We need the right outer wall of a floor-standing laboratory oven, 300 a year. The cabinet is 900 mm wide. Its floor's underside is at z 120 and its roof's top at z 1750, measured from the ground; y runs back from the cabinet's front and x from its left side.

Floor, roof and front panel each turn a 22 mm flange toward this wall, with the flanges' outer faces at x 898.5. The front panel begins at z 428. Up to z 447 a plinth stands before the cabinet; its 1.5 mm side is flush with x 900 and ends at y 0. Two stiffening angles will stand against its inside at y 210 and 420. The rear panel lies on this wall's rear at y 639. Five M4 screws hold it at x 886, z 290 to 1690 in steps of 350, and service staff undo them often.

A 26 kg door can be swung right round until it rests on the wall's front upright corner. The insulation of chambers at 200 °C ends at x 842. The outside gets touched and wiped.

One sheet of 1.5 mm DC01 does this job, laser-cut, folded once and powder-coated with the cabinet. The thickness fills the step from x 898.5 to 900, so the wall ends flush with the cabinet's width.

Front, top and bottom edges stay plain, because the neighbours' 22 mm flanges lie behind them and give a lap for welding. Only from z 142 to 428 has the front edge no flange behind it; there it butts against the plinth's side and is stitch-welded to it. The front flange also backs the corner on which the door comes to rest.

The rear edge has no such backing, so it is turned in by 25 mm. This stiffens it and gives the rear panel a face to lie on. Five 5.4 mm holes in the fold take clinch nuts. A thread cut in the sheet itself would have only 1.5 / 0.7 = 2 turns of M4, too few for screws that are undone often. The holes lie 14 mm from the outer face, clear of the bend, and 11 mm from the fold's free edge.

The part in CadQuery (millimetres):

```python
"""Right side."""

import cadquery as cq

WIDTH, DEPTH, HEIGHT = 900, 640, 1750
BASE = 120  # underside, the castors' height
T = 1.5
THIN = 1
BACK = DEPTH - THIN  # face that the rear panel lies on
REAR_FLANGE = 25
REAR_SCREW_INSET, REAR_SCREW_Z = 14, range(290, HEIGHT, 350)
REAR_SCREWS = [(WIDTH - REAR_SCREW_INSET, z) for z in REAR_SCREW_Z]
CLINCH_HOLE = 5.4

side = (
    cq.Workplane("XY", origin=(0, 0, BASE))
    .polyline([
        (WIDTH, 0),
        (WIDTH, BACK),
        (WIDTH - REAR_FLANGE, BACK),
        (WIDTH - REAR_FLANGE, BACK - T),
        (WIDTH - T, BACK - T),
        (WIDTH - T, 0),
    ])
    .close()
    .extrude(HEIGHT - BASE)
)

# The bend: outer face, then inner face
side = side.edges("|Z and >X and >Y").fillet(2 * T)
side = side.edges(
    cq.selectors.NearestToPointSelector((WIDTH - T, BACK - T, (BASE + HEIGHT) / 2))
).fillet(T)

clinch_holes = (
    cq.Workplane("XZ", origin=(0, BACK, 0))
    .pushPoints(REAR_SCREWS)
    .circle(CLINCH_HOLE / 2)
    .extrude(T)
)

result = side.cut(clinch_holes)
```
